Half of the box sleeve in a table's two-stage wooden slide; two are glued together on the upright mid-plane. Datum: the sleeve's front end, on its axis.
- Inside runs a beech rail, 24 mm wide, 67 mm high and 380 mm long. It needs 0.8 mm of side play and 0.6 mm up and down.
- Outside, the sleeve runs in two pine boards, 20 mm thick, with front faces at 0 and 197 mm. Their windows are 43 × 86 mm with 4 mm corners, and must keep 1 mm of play both ways.
- Another leg stands 382 mm from the datum.
- The sleeve moves out 165 mm, and the rail another 165 mm out of it. More than half of each must stay guided.
- A 12 mm stop peg crosses it at 191 mm.
- Load: a 64 N·m bending moment, upright.
- Rooms with dry and damp seasons; no special tooling.
- 200 a year.

Inside and outside fits fix the box: 42 × 85 mm over a bore of 24.8 × 67.6 mm. That leaves walls of 8.6 mm at the sides and 8.7 mm above and below.

Splitting it on the upright mid-plane gives two plain channels, each with one groove 12.4 mm deep, which an ordinary router cutter makes. The shape is the same above and below the axis, so one half turned over is the other, and a single setup serves all 200.

It is beech like the rail, so that bore and rail swell together. The length is 380 mm, just short of the leg at 382 mm. After 165 mm of travel, 215 mm stays guided in each stage.

The 64 N·m puts under 2 MPa into the glued box. The stop peg gets a 12 mm hole through the side wall.

The outer corners are rounded to 4 mm to match the windows. The faces are waxed, and the lips stay bare for glue.

The model, in CadQuery:

```python
"""Sleeve half."""

import cadquery as cq

BOARD = 20
STOP_D = 12
DRAW_LEG = 40
FRAME_X = DRAW_LEG + BOARD / 2
STAGE = 165
RAIL_L = 380
RAIL_W, RAIL_H, SLEEVE_W, SLEEVE_H, SLEEVE_R = 24, 67, 42, 85, 4
BORE_PLAY = 0.8
FLOAT = 0.6  # play up and down in the sleeve, which swells with the rail
BORE_W, BORE_H = RAIL_W + BORE_PLAY, RAIL_H + FLOAT
STOP_X = FRAME_X + BOARD / 2 + STOP_D / 2 + STAGE

bore = cq.Workplane("YZ").rect(BORE_W, BORE_H).extrude(RAIL_L)
stop_hole = (
    cq.Workplane("XZ", origin=(STOP_X - DRAW_LEG, 0, 0))
    .circle(STOP_D / 2)
    .extrude(SLEEVE_W)
)

half = (
    cq.Workplane("YZ")
    .center(-SLEEVE_W / 4, 0)
    .rect(SLEEVE_W / 2, SLEEVE_H)
    .extrude(RAIL_L)
    .edges("|X and <Y")
    .fillet(SLEEVE_R)
    .cut(bore)
    .cut(stop_hole)
)

result = half
```
